- Holds an action camera on the pitch motor of a drone's gimbal. One in each, 200 a year.
- Datum: pitch axis, along x; lens toward -y, z up.
- Camera: 59 x 25 x 41 mm (x, y, z), edges rounded to 3.4 mm, up to 200 g, centred on the axis, from x = -20 to 39 mm. Its buttons are near x = 26 mm and must stay free.
- Motor: turning face at x = -23 mm, M3 threads 3.6 mm deep on a 16 mm circle, at 45°.
- A 1.5 mm foam pad goes behind the camera and should be squeezed by a third.
- A flat front clamp, level with the camera's face, brings four M2 x 6 screws at x = -17 and 2 mm, z = ±22.8 mm. It is 2 mm thick.
- A 16 x 14 mm motion sensor sticks to the back.
- Behind, fixed parts begin 29 mm from the axis.

The camera is held at its motor end only, so the cradle is a short, stiff cup milled from 6061. It ends at x = 8 mm: 28 mm of the camera lie inside, and its buttons stay outside.

The end wall on the motor is 3 mm thick. Countersunk M3 x 6 screws lie flush in it, since the camera bears there, and reach 3 mm into the motor's 3.6 mm threads.

The pocket is 41.4 mm high for the 41 mm camera. Behind the camera it leaves 1 mm, which squeezes the 1.5 mm pad by a third once the clamp is on. The back wall is 2 mm and gives the sensor a flat seat.

Top and bottom walls are 4.3 mm thick because the M2 threads run into their front edges, 5 mm deep for 4 mm of screw. The outside is then 50 mm high. Its front corners swing at 28 mm from the axis, and the rear ones are rounded to 5 mm, so it clears the fixed parts.

The part in CadQuery (millimetres):

```python
"""Camera cradle."""

import math
import cadquery as cq

M3_CLEAR = 3.4
M2 = 2
GM_ROTOR_PCD = 16
CAMERA = (59, 25, 41)
CAMERA_X = -20
PAD_ROOM = 1
CRADLE_WALL = 3
CRADLE_END = 8
CRADLE_H = 50
CRADLE_BACK = 2
LENS_BOLTS = (19, 45.6)
CRADLE_X, CRADLE_REAR, LENS_TAP, SINK_D = CAMERA_X - CRADLE_WALL, CAMERA[1] / 2 + PAD_ROOM + CRADLE_BACK, 5, 6.8
CRADLE_MIDDLE = (CRADLE_X + CRADLE_END) / 2


def turned(point, angle):
    c, s = math.cos(math.radians(angle)), math.sin(math.radians(angle))
    return (point[0] * c - point[1] * s, point[0] * s + point[1] * c)


def corners(w, h, x=0, y=0):
    return [(x + i * w / 2, y + j * h / 2) for i in (-1, 1) for j in (-1, 1)]


def cross(a, b, angle=0):
    return [turned(p, angle) for p in ((a / 2, 0), (0, b / 2), (-a / 2, 0), (0, -b / 2))]


GM_ROTOR_SCREWS = cross(GM_ROTOR_PCD, GM_ROTOR_PCD, 45)
LENS_SCREWS = corners(*LENS_BOLTS, CRADLE_MIDDLE)

front, back = -CAMERA[1] / 2, CRADLE_REAR - CRADLE_BACK

outside = (
    cq.Workplane("XY", origin=(CRADLE_X, front, 0))
    .box(CRADLE_END - CRADLE_X, CRADLE_REAR - front, CRADLE_H, centered=(False, False, True))
    .edges("|X and >Y")
    .fillet(5)
)
pocket = (
    cq.Workplane("XY", origin=(CAMERA_X, back - 2 * CAMERA[1], 0))
    .box(CAMERA[0], 2 * CAMERA[1], CAMERA[2] + 0.4, centered=(False, False, True))
    .edges("|X")
    .fillet(3.2)
)
cradle = (
    outside.cut(pocket)
    .copyWorkplane(cq.Workplane("YZ", origin=(CAMERA_X, 0, 0)))
    .pushPoints(GM_ROTOR_SCREWS)
    .cskHole(M3_CLEAR, SINK_D, 90, depth=CRADLE_WALL)
    .copyWorkplane(cq.Workplane("XZ", origin=(0, front, 0)))
    .pushPoints(LENS_SCREWS)
    .hole(M2, LENS_TAP)
)

result = cradle
```
